- Closes the port of an ultra-high-vacuum chamber. It carries a slender furnace on the vacuum side and two feedthroughs on the air side.
- Datum: the sealing face and its axis.
- Port: CF50, 86 mm across, eight M8 on 72.4 mm straddling the 0° line. A 2 mm copper gasket lies in a 61.8 mm recess and is bitten on 55.9 mm diameter, 0.65 mm below the face.
- Two 16 mm tubes pass through. Their axes cross the face at 17 mm radius, at +60° and -60°, and lean outward by 5.5° toward the air. They end 2 mm behind the face and are joined from the vacuum side.
- Three 9 mm rod sockets stand at 12.5 mm radius, at 0, 120 and 240°, with their feet 3.2 mm behind the face.
- Load: 10 N sideways, 201 mm in front of the face.
- 1e-10 mbar inside, air outside, bake at 250 °C, leak below 1e-9 mbar l/s, checked with helium.
- 200 a year.

This flange has to seal on copper and hold five welded pieces in position. It is turned from 316L, which welds without losing its corrosion resistance and is hard enough to bite the gasket. The knife edge is cut last, so that the drilling and milling cannot nick it.

The recess floor lies 1.2 mm below the face and the tubes end 0.8 mm below the floor, so their welds lie in the ports, clear of the gasket. The two 16.1 mm ports are bored on an angle plate. In a 16 mm thick flange they guide each tube over about 14 mm, so 0.1 mm of play lets the angle stray by only about 0.4°.

Three 9.1 mm seats, 2 mm deep in the floor, locate the rod sockets for welding. About 2.7 mm of steel remains between a seat and the nearest port.

Two grooves, 1 mm deep, run outward from the recess and let helium reach the gasket. The bolt holes are 8.4 mm. Four notches of 10 mm radius lie between them in the rim.

The part in CadQuery (millimetres):

```python
"""Main flange. Mates with a CF50 port of 47.5 bore, on a copper gasket. On the air side,
the 34 mm flanges on the two tubes cover two of the eight holes and crowd the bolt heads at two more,
so it takes M8 studs, or bolts from the chamber's side, with nuts behind."""

from math import radians, tan
import cadquery as cq

FLANGE_D, FLANGE_T, FLANGE_EDGE = 86, 16, 0.5
BOLT_CIRCLE, BOLT_HOLE, BOLT_SINK, BOLTS = 72.4, 8.4, 9, 8
RECESS_D, KNIFE_D = 61.8, 55.9
KNIFE_DEPTH, KNIFE_ANGLE, KNIFE_FLANK, FLOOR_DEPTH = 0.65, 20, 0.3, 1.2
NOTCH_R, NOTCH_AT, NOTCHES = 10, 45.2, 4
LEAK_GROOVE_D, LEAK_GROOVE_DEPTH = 4, 1
RIM_LINE_W, RIM_LINE_DEPTH = 0.4, 0.15
PORT_R, PORT_ANGLE, SPLAY = 17, 60, 5.5
NECK_SEAT_D = 16.1
ROD_R = 12.5
ROD_ANGLES = (0, 120, 240)
SOCKET_Z = -3.2
SOCKET_SEAT_D = 9.1


def turned(profile):
    """A solid of revolution from (radius, z) corners."""
    return cq.Workplane("XZ").polyline(profile).close().revolve(360, (0, 0, 0), (0, 1, 0))


def tube(d, bore, length, z=0):
    return cq.Workplane("XY", origin=(0, 0, z)).circle(d / 2).circle(bore / 2).extrude(length)


def knife_edge(recess_d, knife_d):
    """The CF seal face from its floor outward to the foot of the recess wall."""
    fall = (recess_d - knife_d) / 2 * tan(radians(KNIFE_ANGLE))
    return [(knife_d / 2 - KNIFE_FLANK, -FLOOR_DEPTH), (knife_d / 2, -KNIFE_DEPTH), (recess_d / 2, -KNIFE_DEPTH - fall)]


def flange_rim(d, t, edge):
    return [(d / 2 - edge, 0), (d / 2, -edge), (d / 2, edge - t), (d / 2 - edge, -t)]


def leak_grooves(recess_d, d, depth):
    """Two opposed leak-test grooves from the recess to the rim."""
    groove = (
        cq.Workplane("YZ", origin=(recess_d / 2 - 0.5, 0, LEAK_GROOVE_D / 2 - depth))
        .circle(LEAK_GROOVE_D / 2)
        .extrude(d / 2)
    )
    return groove.union(groove.rotate((0, 0, 0), (0, 0, 1), 180))


def neck_seat(angle):
    return (
        cq.Workplane("XY")
        .circle(NECK_SEAT_D / 2)
        .extrude(2 * FLANGE_T, both=True)
        .rotate((0, 0, 0), (0, 1, 0), -SPLAY)
        .translate((PORT_R, 0, 0))
        .rotate((0, 0, 0), (0, 0, 1), angle)
    )


TOP = cq.Workplane("XY")

flange = (
    turned([(0, -FLOOR_DEPTH), *knife_edge(RECESS_D, KNIFE_D), (RECESS_D / 2, 0),
            *flange_rim(FLANGE_D, FLANGE_T, FLANGE_EDGE), (0, -FLANGE_T)])
    .cut(tube(FLANGE_D + 1, FLANGE_D - 2 * RIM_LINE_DEPTH, RIM_LINE_W, -(FLANGE_T + RIM_LINE_W) / 2))
    .copyWorkplane(TOP)
    .polarArray(BOLT_CIRCLE / 2, 180 / BOLTS, 360, BOLTS)
    .cskHole(BOLT_HOLE, BOLT_SINK, 90)
    .copyWorkplane(TOP)
    .polarArray(NOTCH_AT, 0, 360, NOTCHES)
    .hole(2 * NOTCH_R)
    .cut(leak_grooves(RECESS_D, FLANGE_D, LEAK_GROOVE_DEPTH))
    .cut(neck_seat(PORT_ANGLE))
    .cut(neck_seat(-PORT_ANGLE))
    .copyWorkplane(TOP)
    .polarArray(ROD_R, ROD_ANGLES[0], 360, len(ROD_ANGLES))
    .hole(SOCKET_SEAT_D, -SOCKET_Z)
)

result = flange
```
